Three tubes of a solar rack's frame meet at one foot on a concrete pier: a post and a strut on each side of it. Your part joins them to the pier.

Datum: middle of the pier's top, x across the slopes.
- Tubes: 55 mm square, plus a toothed washer 0.8 mm over its teeth on one side. M12 bolts at x = -65, 0 and 65, nominally 65 mm up. The post reaches 32.3 mm below its bolt, and the leaning struts 34.3 below theirs.
- Pier: two M12 anchors at y = ±60, ending 30 mm up, with 37 mm washers. One 16 mm dowel at the centre, drilled in last, ending 10 mm up with a 1.6 mm chamfer.
- Height locks: 30 mm square washers with level ribs, 2.5 mm pitch and 1 mm deep, on both outer sides.

Set-up needs 20 mm each way in height and across. Wind lifts with 13 kN and pushes across with 7 kN. It stands in rain for 25 years. 6,000 a year.

The foot has to hold three bolts, adjust two ways and lock in height. An extruded profile in 6061-T6 brings the base, both cheeks and their ribs in one piece. Sawing and milled slots do the rest, and anodising protects it from the rain. It doesn't protect it from the pier: wet concrete is alkaline and eats both the film and the metal. So the base's underside gets two coats of bituminous paint after anodising, and they dry before it is set down.

The cheeks stand 56.5 mm apart, which leaves 0.35 mm a side over tube and teeth. Each has 28 ribs, 70 mm in all: a 30 mm washer plus 40 mm of travel. The upright slots are 13 mm wide. At the lowest setting the post still clears the base by almost 3 mm, but the corners of the struts by only 0.7.

The base is 160 mm wide and 10 thick. Each anchor takes 6.5 kN about 27 mm outside the cheek. Over some 90 mm of effective length that bends the base to almost 120 MPa. The anchor slots run across the slopes, so they can't stop the 7 kN push. The dowel does, in a 16.5 mm hole. Its chamfer leaves 8.4 mm of the base's 10 to bear on, at 7,000 / (16 x 8.4) = 52 MPa.

The model, in CadQuery:

```python
"""Centre anchor plate, anodised; then its underside gets two coats of bituminous paint, against the wet concrete."""

import cadquery as cq

ANCHOR_SPAN = 120
DOWEL_HOLE = 16.5
TUBE = 55
HOLE_M12 = 13
BOND_T = 0.5
BOND_TOOTH_H = 0.15
CHEEK_PLAY = 0.35  # a side, over the teeth; tube and cheeks are each extruded to +-0.3
CHEEK_GAP = TUBE + BOND_T + 2 * (BOND_TOOTH_H + CHEEK_PLAY)
CENTRE_PLATE_L = 185
PLATE_W = 160
PLATE_H = 100
PLATE_CORNER = 8
PLATE_T, PLATE_CHEEK = 10, 5
CENTRE_PLATE_TUBES = 3
FOOT_PITCH, FOOT_BOLT_H, FOOT_ADJUST, ANCHOR_SLOT = 65, 65, 20, 14
RIB_PITCH = 2.5
RIB_H = 1
CHEEK_RIBS = 28


def both_halves(half):
    """A symmetric outline from its right half, which runs upward."""
    return [*half, *((-u, v) for u, v in reversed(half))]


def ribs(root, middle, count):
    """A zigzag of ribs running upward about the height middle."""
    return [(root + RIB_H * (k % 2), middle + (k - count) * RIB_PITCH / 2) for k in range(2 * count + 1)]


CHEEK_ROOT = CHEEK_GAP / 2 + PLATE_CHEEK
PLATE_SECTION = both_halves([(PLATE_W / 2, 0), (PLATE_W / 2, PLATE_T), (CHEEK_ROOT, PLATE_T), *ribs(CHEEK_ROOT, FOOT_BOLT_H, CHEEK_RIBS),
                             (CHEEK_GAP / 2, PLATE_H), (CHEEK_GAP / 2, PLATE_T)])

length = CENTRE_PLATE_L
tubes = CENTRE_PLATE_TUBES
dowelled = True

plate = (
    cq.Workplane("YZ", origin=(-length / 2, 0, 0))
    .polyline(PLATE_SECTION).close()
    .extrude(length)
    .edges("|Z and (<Y or >Y)").fillet(PLATE_CORNER)
)

# Roots of the cheeks, outside and inside
for y, radius in ((CHEEK_ROOT, 4), (-CHEEK_ROOT, 4), (CHEEK_GAP / 2, 1), (-CHEEK_GAP / 2, 1)):
    plate = plate.edges(cq.selectors.NearestToPointSelector((0, y, PLATE_T))).fillet(radius)

# Anchor slots and dowel hole in the foot
plate = plate.cut(
    cq.Workplane("XY")
    .rarray(1, ANCHOR_SPAN, 1, 2)
    .slot2D(2 * FOOT_ADJUST + ANCHOR_SLOT, ANCHOR_SLOT)
    .extrude(PLATE_T)
)
if dowelled:
    plate = plate.cut(cq.Workplane("XY").circle(DOWEL_HOLE / 2).extrude(PLATE_T))

# Rounded upper corners and upright bolt slots of the cheeks
cheek = (
    cq.Workplane("XY")
    .box(length, 2 * PLATE_W, PLATE_H, centered=(True, True, False))
    .edges("|Y and >Z").fillet(PLATE_CORNER)
)
bolt_slots = (
    cq.Workplane("XZ", origin=(0, 0, FOOT_BOLT_H))
    .rarray(FOOT_PITCH, 1, tubes, 1)
    .slot2D(2 * FOOT_ADJUST + HOLE_M12, HOLE_M12, 90)
    .extrude(PLATE_W, both=True)
)

result = plate.intersect(cheek).cut(bolt_slots)
```
